- Joins a blower's lead to its motor: holds two female contacts on the motor's terminals, and itself in the blower's holder. 200,000 a year.
- Datum: the contacts' front stop as z 0, positive toward the wires; x and y across.
- Terminals: 6.3 x 0.8, z -1.2 to 6.8, with shoulders at -1.2. One is flat, centred x -3.6, y -0.1; one upright, centred x 5.1, y 0.
- Contacts: 7.9 wide, 3.2 high, 21.5 long. Each has a window in its floor, 3.6 wide, z 7.3 to 10.3. They are pushed in from the wire side and must lock.
- Holder: 2 mm wall with its inner face at z 4; its window will follow this part with 0.2 play. The pocket inside is 30 wide in x.
- It must go in one way only and come out by hand for service.
- -30 to 70 °C.

Snap features that flex in the cold and again at service suit unfilled PA6, injection moulded with a straight pull. The two terminals stand at right angles, so the body is a T, 18.2 mm long with an 11 mm bar and a 7.8 mm stem. That shape also prevents reversed polarity.

Each cavity has a finger in its floor, 3.5 mm wide and 11 mm long. Its barb drops into the contact's window: ramped toward the wire so that the contact slides in, square toward the front so that it stays. The blades' entries are funnelled by 15°.

One latch, 6 mm wide and 2.3 thick, runs along the side and hooks 0.8 mm behind the holder's wall. It bends over about 21 mm, so its strain is 1.5 x 2.3 x 0.8 / 21² = 0.6%. Its root is at the wire end, and a finger on its middle frees it.

The model, in CadQuery:

```python
"""Plug housing. The latch hooks behind the pocket's wall; a finger on its middle frees it."""

import math

import cadquery as cq

WALL = 2
FINE_DRAFT = 0.5
TAB_W = 6.3
FINGER_L, FINGER_W, FINGER_T, BARB_W, BARB_H, BARB_L = 11, 3.5, 1.2, 3.2, 0.7, 2.6  # a finger locks each contact
BARB_X = 7.5
ROOM_H = 3.4
ENTRY_Z = (0.15, 1.35)
FUNNEL = 15
LATCH_W, LATCH_T, LATCH_GAP, LATCH_BARB, LATCH_Z = 6, 2.3, 1.5, 0.8, 3.6  # on the plug's far side; 7 N frees it
STOP_T = 1.2
PLUG_L = 28
PLUG_TEE = (18.2, 1, 7.8, 11)
LATCH_X = PLUG_TEE[0] / 2 + LATCH_GAP + LATCH_T


def seats(stem_x, stem_y, bar_x):
    """Where a housing's two contacts lie: one along the T's stem, one along its bar."""
    return [
        cq.Location(cq.Plane(origin=(stem_x, stem_y, 0), xDir=(0, 0, 1), normal=(0, 1, 0))),
        cq.Location(cq.Plane(origin=(bar_x, 0, 0), xDir=(0, 0, 1), normal=(-1, 0, 0))),
    ]


PLUG_SEATS = seats(-3.6, -0.8, 5.8)


def downward(z):
    """A workplane at height z that faces down."""
    return cq.Workplane(cq.Plane(origin=(0, 0, z), xDir=(1, 0, 0), normal=(0, 0, -1)))


def slab(x0, x1, width, corner):
    """A rectangle from x0 to x1, with rounded corners."""
    return cq.Sketch().rect(x1 - x0, width).vertices().fillet(corner).moved(cq.Location(((x0 + x1) / 2, 0, 0)))


def tee(length, step, stem, bar, z0, z1):
    """The T-shaped body, drawn down from z0 to z1 and narrowing by the draft."""
    corner = 1.3
    stem_body = downward(z0).placeSketch(slab(-length / 2, step + 4, stem, corner)).extrude(z0 - z1, taper=FINE_DRAFT)
    bar_body = downward(z0).placeSketch(slab(step, length / 2, bar, corner)).extrude(z0 - z1, taper=FINE_DRAFT)
    return stem_body.union(bar_body)


def along_contact(width, z0, z1, x0, x1, angle):
    """A bar of that section, drawn along the contact from x0 to x1 and narrowing by the draft."""
    if angle < 0:  # a widening bar is drawn from its wide end
        grow = abs(x1 - x0) * math.tan(math.radians(-angle))
        width, z0, z1 = width + 2 * grow, z0 - grow, z1 + grow
        x0, x1, angle = x1, x0, -angle
    way = 1 if x1 > x0 else -1
    section = cq.Plane(origin=(x0, 0, (z0 + z1) / 2), xDir=(0, way, 0), normal=(way, 0, 0))
    return cq.Workplane(section).rect(width, z1 - z0).extrude(abs(x1 - x0), taper=angle)


def contact_room(length):
    """The cavity behind a contact's front stop; its floor lies 0.1 under the contact."""
    return along_contact(8.2, -0.1, ROOM_H - 0.1, 0, length, -FINE_DRAFT)


def contact_slots():
    """The blade's entry, and the slit that frees a finger in the cavity's floor."""
    root, under = BARB_X + FINGER_L, -0.1 - FINGER_T
    slit = along_contact(FINGER_W + 1.6, under - BARB_H - 0.2, 0.2, -STOP_T, root, FINE_DRAFT)
    finger = along_contact(FINGER_W, under, 0.3, BARB_X, root, -FINE_DRAFT)
    return [along_contact(TAB_W + 0.4, *ENTRY_Z, 0, -STOP_T, -FUNNEL), slit.cut(finger)]


def contact_barb():
    """Square toward the front, a ramp toward the wire."""
    x, top = BARB_X, BARB_H - 0.1
    ramp = [(x, -FINGER_T / 2), (x + BARB_L, -FINGER_T / 2), (x + BARB_L, -0.3), (x + 0.7, top), (x, top)]
    return cq.Workplane("XZ").polyline(ramp).close().extrude(BARB_W / 2, both=True)


back, inner, tip = PLUG_L - STOP_T, LATCH_X - LATCH_T, LATCH_Z - 3.1
root, taper = inner - LATCH_GAP - 0.5, 0.3
latch = (
    cq.Workplane("XZ")
    .polyline([
        (root, back), (LATCH_X - taper, back), (LATCH_X, LATCH_Z), (LATCH_X + LATCH_BARB, LATCH_Z),
        (LATCH_X + LATCH_BARB, LATCH_Z - 0.6), (LATCH_X, tip), (inner, tip), (inner - taper, back - WALL), (root, back - WALL),
    ])
    .close()
    .extrude(LATCH_W, both=True)
    .edges(cq.selectors.NearestToPointSelector((inner - taper, 0, back - WALL)))
    .fillet(0.5)
    .intersect(downward(back).rect(4 * LATCH_X, LATCH_W).extrude(back - tip, taper=FINE_DRAFT))
)

plug = tee(*PLUG_TEE, back, -STOP_T).union(latch)
for seat in PLUG_SEATS:
    for hollow in [contact_room(back), *contact_slots()]:
        plug = plug.cut(hollow.val().moved(seat))
    plug = plug.union(contact_barb().val().moved(seat))

result = plug
```
